A nylon cam lever on an M10 bolt slides on this washer as it closes a work clamp, with up to 2,400 N. The cam touches along two lines, each 10.6 mm long, 5.4 to 16 mm either side of the bolt's axis, and ends on a flat 6 mm wide. The lever is 36 mm wide in that direction; it is also spun round the bolt to set the gap, and the washer must go round with it, so that the cam always meets the same faces. Underneath is a painted metal pad, 40 × 32 mm, on which the washer turns. It runs dry among wood dust. Number needed: 5,000 a year.

This is a dry bearing on both faces, so the material comes first: acetal slides well on nylon and on paint, and moulds cheaply.

With the cam shut, the pressure is 2,400 / (2 × 10.6 × 6) = 19 MPa, well inside what acetal bears. So thin a plate spreads it little: at 45° the 6 mm flat widens to 11 mm on the pad, which makes 2,400 / (2 × 10.6 × 11) = 10 MPa there, and acetal bears that too. A thickness of 2.5 mm is enough, as the washer is supported beneath the cam and does not bend.

The plate is 32 × 43 mm. The longer side makes room for two ribs, 23 mm long and 4 mm high, that stand 36.4 mm apart at their feet. They pass either side of the 36 mm lever with 0.2 mm to spare. When the open lever is spun, it meets them and takes the washer round.

The 10.3 mm hole centres it on the bolt. The edges and ribs are drafted, so it leaves a simple two-plate mould.

CAD program (FreeCAD, mm):

```python
"""Step washer."""

import math

import FreeCAD as App
import Part
from FreeCAD import Vector

SIDES = (-1, 1)
BOLT_D = 10
STEP_T = 2.5
LEVER_H = 18


def rounded(size, radius, center):
    x = size[0] / 2 - radius
    y = size[1] / 2 - radius
    corners = [(x, y), (-x, y), (-x, -y), (x, -y)]
    arcs = [
        Part.makeCircle(
            radius, center + Vector(cx, cy, 0), Vector(0, 0, 1), 90 * i, 90 * (i + 1)
        )
        for i, (cx, cy) in enumerate(corners)
    ]
    edges = []
    for i, arc in enumerate(arcs):
        following = arcs[(i + 1) % 4]
        start = arc.valueAt(arc.LastParameter)
        end = following.valueAt(following.FirstParameter)
        edges += [arc, Part.makeLine(start, end)]
    return Part.Wire(edges)


def tapered(size, radius, height, taper, center):
    inset = height * math.tan(math.radians(taper))
    top_size = (size[0] - 2 * inset, size[1] - 2 * inset)
    bottom = rounded(size, radius, center)
    top = rounded(top_size, radius - inset, center + Vector(0, 0, height))
    return Part.makeLoft([bottom, top], True, True)


washer = tapered((32, 43), 4, STEP_T, 2, Vector(0, 0, 0))

for s in SIDES:
    lever = tapered((23, 3.2), 1.5, 4, 3, Vector(0, s * (LEVER_H + 1.8), STEP_T))
    washer = washer.fuse(lever)

washer = washer.cut(Part.makeCylinder((BOLT_D + 0.3) / 2, STEP_T + 2, Vector(0, 0, -1)))

result = washer
Part.show(result)
```
